- The handle a user pulls to start a chainsaw, usually in work gloves.
- Pull: 200 N every day, 300 N at worst.
- Rope: 4 mm braided polyester, ending in a knot about 8 mm across that the grip must hide and hold. It is threaded and tied by hand.
- Datum: the flat brass lip on which the grip parks, 11.5 mm across with a 5.2 mm hole. Round it is a socket, 13.2 mm across at its floor and widening by 6° a side. The socket's edge is 2.3 mm above the datum.
- The spring lands the grip here after every pull; it should centre itself.
- Fingers need 25 mm between the socket's edge and the part they pull on.
- Rain, oil, sun, -30 to 70 °C, and drops onto hard ground.
- 50,000 per year.

Knocks and cold ask for toughness more than stiffness, so the grip is moulded in unfilled PA6. It is a T. The head is 83 mm long, with arms of 33 and 50 mm, and its underside is 39 mm above the landing. Near the stem it dips to 34.5 mm, which still leaves 32 mm for fingers. The edges they pull on are rounded by 4 mm.

The stem narrows to 10.4 mm, so that it passes comfortably between two fingers. Its foot is 12.8 mm across and finds its own way into the widening socket.

The head is cored from the top to 2.5 mm walls with cross ribs, which avoids thick plastic. The middle pocket takes the knot. It sits on a floor 34 mm up, at the height of the head, so the pull goes straight into the arms and not through the thin waist. The rope's bore widens upward from 4.7 to 5.3 mm.

The part in FreeCAD (millimetres):

```python
"""Grip. The foot of the stem is the origin, and the rope runs along y."""

import math

import FreeCAD as App
import Part
from FreeCAD import Vector

arm_left, arm_right, arm_y, peak_x, grip_top = -33, 50, 39, 3, (54.5, 58.3, 51.5)  # top at the left end, the peak and the right end
grip_mid_t, grip_end_t, grip_wall, finger_r, top_round, end_round = 19, 16, 2.5, 4, 1.4, 1.2
foot_d, foot_l = 12.8, 3  # in the socket round the brass lip
waist_d, waist_y, swell_d, swell_y = 10.4, 29, 16, 36  # the stem
neck_y, neck_w, neck_top_w, neck_r = 34.5, 11, 28, 6  # where the head dips to meet it
knot_room = [(34, 8.6, 8.6, 4), (37.5, 14, 12.6, 3.5), (42, 21.8, 13.6, 1.5), (60, 22.5, 14.2, 1.5)]  # y, width, thickness, corner
rope_bore, grip_ribs, grip_rib_t = 5, (-12, 12, 30), 1.5


def bearing(start, end):
    return math.atan2(end.y - start.y, end.x - start.x)


def radius_arc(start, end, radius):
    """An arc that bulges to the left of its way, or to the right if the radius is negative."""
    start, end = Vector(*start), Vector(*end)
    chord = end - start
    sag = radius - math.copysign(math.sqrt(radius**2 - chord.Length**2 / 4), radius)
    aside = Vector(-chord.y, chord.x, 0).normalize()
    return Part.Arc(start, (start + end) * 0.5 + aside * sag, end).toShape()


def outline(corners, inset=0, z=0):
    """A wire round corners, each a centre x and y, a radius and the outward bearings it turns between.

    A hollow corner has a negative radius. Lines join the corners.
    """
    turns = [
        [
            Vector(x + (radius - inset) * math.cos(a), y + (radius - inset) * math.sin(a), z)
            for a in (first, (first + last) / 2, last)
        ]
        for x, y, radius, first, last in corners
    ]
    edges = []
    for before, (start, mid, end) in zip(turns[-1:] + turns[:-1], turns):
        if (start - before[2]).Length > 1e-6:
            edges.append(Part.LineSegment(before[2], start).toShape())
        if (end - start).Length > 1e-6:
            edges.append(Part.Arc(start, mid, end).toShape())
    return Part.Wire(edges)


def both_sides(corners):
    """The corners and their mirror images across x."""
    return corners + [(x, -y, radius, -last, -first) for x, y, radius, first, last in reversed(corners)]


def tapered(corners, height, taper):
    """A solid that stands on the outline and narrows upwards."""
    inset = height * math.tan(math.radians(taper))
    return Part.makeLoft([outline(corners), outline(corners, inset, height)], True, True)


def grip_plan(inset=0):
    """One side of the head seen along the rope: thickest over the stem."""
    left, right = arm_left + inset, arm_right - inset
    end, mid = grip_end_t / 2 - inset, grip_mid_t / 2 - inset
    start, finish = Vector(right, end, 0), Vector(left, end + 0.5, 0)
    curve = Part.Arc(start, Vector(peak_x, mid, 0), finish).toShape().Curve
    centre = curve.Center
    return centre.x, centre.y, curve.Radius, bearing(centre, start), bearing(centre, finish)


def grip_hollow():
    """Pockets in the arms, the knot's room and the rope's bore."""
    top = knot_room[-1][0]
    depth = top - arm_y - grip_wall
    corner_r = 1.2
    cx, cy, radius = grip_plan(grip_wall)[:3]
    spans = [
        (arm_left + grip_wall, grip_ribs[0] - grip_rib_t / 2),
        (grip_ribs[1] + grip_rib_t / 2, grip_ribs[2] - grip_rib_t / 2),
        (grip_ribs[2] + grip_rib_t / 2, arm_right - grip_wall),
    ]
    hollows = []
    for x1, x2 in spans:
        x1, x2 = x1 + corner_r, x2 - corner_r
        y1, y2 = (cy + math.sqrt((radius - corner_r) ** 2 - (x - cx) ** 2) for x in (x1, x2))
        a1, a2 = math.atan2(y1 - cy, x1 - cx), math.atan2(y2 - cy, x2 - cx)
        corners = [(x2, y2, corner_r, 0, a2), (cx, cy, radius, a2, a1), (x1, y1, corner_r, a1, math.pi)]
        pocket = tapered(both_sides(corners), depth, 1)
        floor = [e for e in pocket.Edges if e.CenterOfMass.z > depth - 0.01]
        hollows.append(pocket.makeFillet(0.8, floor))
    sections = []
    for y, width, thickness, corner in knot_room:
        dx, dy = width / 2 - corner, thickness / 2 - corner
        corners = [(dx, dy, corner, 0, math.pi / 2), (-dx, dy, corner, math.pi / 2, math.pi)]
        sections.append(outline(both_sides(corners), 0, top - y))
    hollows.append(Part.makeLoft(sections, True, True))
    # drawn from the top of the head downwards
    for hollow in hollows:
        hollow.Placement = App.Placement(Vector(0, top, 0), App.Rotation(Vector(1, 0, 0), 90))
    bore = Part.makeCone(
        rope_bore / 2 - 0.15, rope_bore / 2 + 0.15, knot_room[0][0], Vector(0, 0, 0), Vector(0, 1, 0)
    )
    return hollows + [bore]


left, peak, right = (arm_left + 1, grip_top[0]), (peak_x, grip_top[1]), (arm_right - 1, grip_top[2])

# the top is two arcs, with a rounded peak between them
peak_r = 30
right_arc, left_arc = radius_arc(right, peak, -250).Curve, radius_arc(peak, left, -400).Curve
right_c, left_c = right_arc.Center, left_arc.Center
across = left_c - right_c
apart = across.Length
across.normalize()
along = ((right_arc.Radius - peak_r) ** 2 - (left_arc.Radius - peak_r) ** 2 + apart**2) / (2 * apart)
aside = math.sqrt((right_arc.Radius - peak_r) ** 2 - along**2)
peak_c = right_c + across * along + Vector(-across.y, across.x, 0) * aside
peak_start, peak_end = bearing(right_c, peak_c), bearing(left_c, peak_c)

down = 1.5 * math.pi
slope = math.atan2(arm_y - neck_y, (neck_top_w - neck_w) / 2)
neck_t = neck_r * math.tan(slope / 2)
over = math.radians(1)  # the arms run long here, and the ends trim them
side = [
    (arm_right + 5, arm_y, 0, down, down),
    (right_c.x, right_c.y, right_arc.Radius, bearing(right_c, Vector(*right)) - over, peak_start),
    (peak_c.x, peak_c.y, peak_r, peak_start, peak_end),
    (left_c.x, left_c.y, left_arc.Radius, peak_end, bearing(left_c, Vector(*left)) + over),
    (arm_left - 5, arm_y, 0, down, down),
    (-neck_top_w / 2 - neck_t, arm_y - neck_r, -neck_r, down, down - slope),
    (-neck_w / 2 + neck_t, neck_y + neck_r, neck_r, down - slope, down),
    (neck_w / 2 - neck_t, neck_y + neck_r, neck_r, down, down + slope),
    (neck_top_w / 2 + neck_t, arm_y - neck_r, -neck_r, down + slope, down),
]
ends = []
for start, end in (
    (Vector(arm_right - 0.2, arm_y, 0), Vector(*right)),
    (Vector(*left), Vector(arm_left + 0.2, arm_y, 0)),
):
    outward = bearing(start, end) - math.pi / 2
    for point in (start * 2 - end, end * 2 - start):
        ends.append((point.x, point.y, 0, outward, outward))

# half of the head, rounded and then mirrored
plan = Part.Face(outline(both_sides([grip_plan()]))).rotated(Vector(0, 0, 0), Vector(1, 0, 0), 90)
grip = (
    tapered(side, grip_mid_t, 4)
    .common(tapered(ends, grip_mid_t, 4))
    .common(plan.extrude(Vector(0, 60, 0)))
)
grip = grip.makeFillet(
    finger_r,
    [e for e in grip.Edges if e.CenterOfMass.y < arm_y + 2 and e.CenterOfMass.z > grip_end_t / 2 - 1],
)
grip = grip.makeFillet(
    top_round,
    [e for e in grip.Edges if e.CenterOfMass.y > grip_top[2] - 1 and e.CenterOfMass.z > grip_end_t / 2 - 1],
)
faces = sorted(grip.Faces, key=lambda f: f.CenterOfMass.x)
grip = grip.makeFillet(
    end_round, [e for f in (faces[0], faces[-1]) for e in f.Edges if e.CenterOfMass.z > 0.1]
)
grip = grip.fuse(grip.mirror(Vector(0, 0, 0), Vector(0, 0, 1)))

# the stem's two arcs meet at the waist, where both run along y
waist_dx, waist_dy = (foot_d - waist_d) / 2, waist_y - foot_l
swell_dx, swell_dy = (swell_d - waist_d) / 2, swell_y - waist_y
foot, waist, swell = (foot_d / 2, foot_l), (waist_d / 2, waist_y), (swell_d / 2, swell_y)
straight = Part.makePolygon(
    [Vector(*swell), Vector(0, swell_y, 0), Vector(0, 0, 0), Vector(foot_d / 2, 0, 0), Vector(*foot)]
)
profile = Part.Wire(
    straight.Edges
    + [
        radius_arc(foot, waist, (waist_dx**2 + waist_dy**2) / (2 * waist_dx)),
        radius_arc(waist, swell, (swell_dx**2 + swell_dy**2) / (2 * swell_dx)),
    ]
)
stem = Part.Face(profile).revolve(Vector(0, 0, 0), Vector(0, 1, 0), 360)

result = grip.fuse(stem).cut(grip_hollow()).removeSplitter()
Part.show(result)
```
